A small servo motor turning at up to 13,200 rpm needs a pinion on its shaft, which is 2 mm across with a knurl of 2.04 mm on the last 2.6 mm and ends 5 mm above the motor's face. It drives a brass wheel of 57 teeth, module 0.4, 20 degree pressure angle and profile shift -0.4, at 13.63 mm between centres, whose teeth lie 2.8 to 4.4 mm above that face. The pinion turns greased inside a 6.5 mm bore, open toward the wheel and closed 5.4 mm above the face, and passes 16.4 mN m at stall, where the motor's current is limited; 20,000 are needed a year.

The centre distance leaves 11 teeth for the pinion. So few teeth would be undercut by the hob unless they are shifted outward by at least (17 - 11) / 17 = 0.35 module. I use 0.4, which also matches the wheel's shift of -0.4. The tips then measure 5.5 mm, about 0.5 mm clear of the bore all round.

At stall the tooth force is 16.4 / 2.2 = 7.5 N. Brass carries that, and it turns and hobs quickly without heat treatment.

The pinion is 2.6 mm long, the full length of the knurl. It overlaps the wheel's teeth by 0.4 mm below and 0.6 mm above, so small errors in height don't shorten the contact. The bore is reamed to 2.0 mm and pressed over the knurl, with a 0.2 mm lead-in at both ends. Some 0.8 mm of metal remains between knurl and tooth roots.

The model, in CadQuery:

```python
"""Motor pinion; z = 0 is its lower end, 2.4 mm above the motor's face."""

import math
import cadquery as cq

SHIFT = 0.4
BACKLASH = 0.02


class Gear:
    def __init__(self, module, teeth, shift, backlash=BACKLASH, pressure=20):
        self.module = module
        self.teeth = teeth
        self.shift = shift
        self.backlash = backlash
        self.pressure = pressure


MOTOR_PINION = Gear(0.4, 11, SHIFT)
EDGE = 0.2
MOTOR_SHAFT_D = 2
MOTOR_PINION_L = 2.6


def turned(profile):
    """A round body from its half section of (diameter, z) points."""
    return cq.Workplane("XZ").polyline([(d / 2, z) for d, z in profile]).close().revolve(360, (0, 0), (0, 1))


def tip_d(gear):
    return gear.module * (gear.teeth + 2 + 2 * gear.shift)


def root_d(gear):
    return gear.module * (gear.teeth - 2.5 + 2 * gear.shift)


def flanks(gear):
    """Each involute tooth's two flanks as points from root to tip; the first tooth points along +x."""
    angle = math.radians(gear.pressure)
    base = gear.module * gear.teeth * math.cos(angle) / 2
    involute = lambda a: math.tan(a) - a
    half = lambda r: (math.pi / 2 + 2 * gear.shift * math.tan(angle) - gear.backlash / gear.module) / gear.teeth + involute(angle) - involute(math.acos(min(base / r, 1)))
    root = root_d(gear) / 2
    foot = root + 0.4 * gear.module
    rounding = [(root, 0.28 * gear.module), (root + 0.12 * gear.module, 0.12 * gear.module)]  # the root's fillet: radius, and width added
    flank = [(r, half(r) + more / r) for r, more in rounding + [(foot + (tip_d(gear) / 2 - foot) * k / 3, 0) for k in range(4)]]
    at = lambda r, a: (r * math.cos(a), r * math.sin(a))
    return [[[at(r, math.tau * k / gear.teeth + side * a) for r, a in flank] for side in (-1, 1)] for k in range(gear.teeth)]


def arc_middle(a, b):
    """The point halfway from a to b on their circle about the origin."""
    x, y = a[0] + b[0], a[1] + b[1]
    scale = math.hypot(*a) / math.hypot(x, y)
    return x * scale, y * scale


def toothed(gear):
    """A gear's outline."""
    teeth = flanks(gear)
    outline = cq.Workplane("XY").moveTo(*teeth[0][0][0])
    for (rising, falling), (following, _) in zip(teeth, teeth[1:] + teeth[:1]):
        outline = (
            outline.spline(rising[1:], includeCurrent=True)
            .threePointArc(arc_middle(rising[-1], falling[-1]), falling[-1])
            .spline(falling[-2::-1], includeCurrent=True)
            .threePointArc(arc_middle(falling[0], following[0]), following[0])
        )
    return outline.close()


def bore_with_lead(diameter, length):
    return turned([(0, 0), (diameter + 2 * EDGE, 0), (diameter, EDGE), (diameter, length - EDGE), (diameter + 2 * EDGE, length), (0, length)])


result = toothed(MOTOR_PINION).extrude(MOTOR_PINION_L).cut(bore_with_lead(MOTOR_SHAFT_D, MOTOR_PINION_L))
```
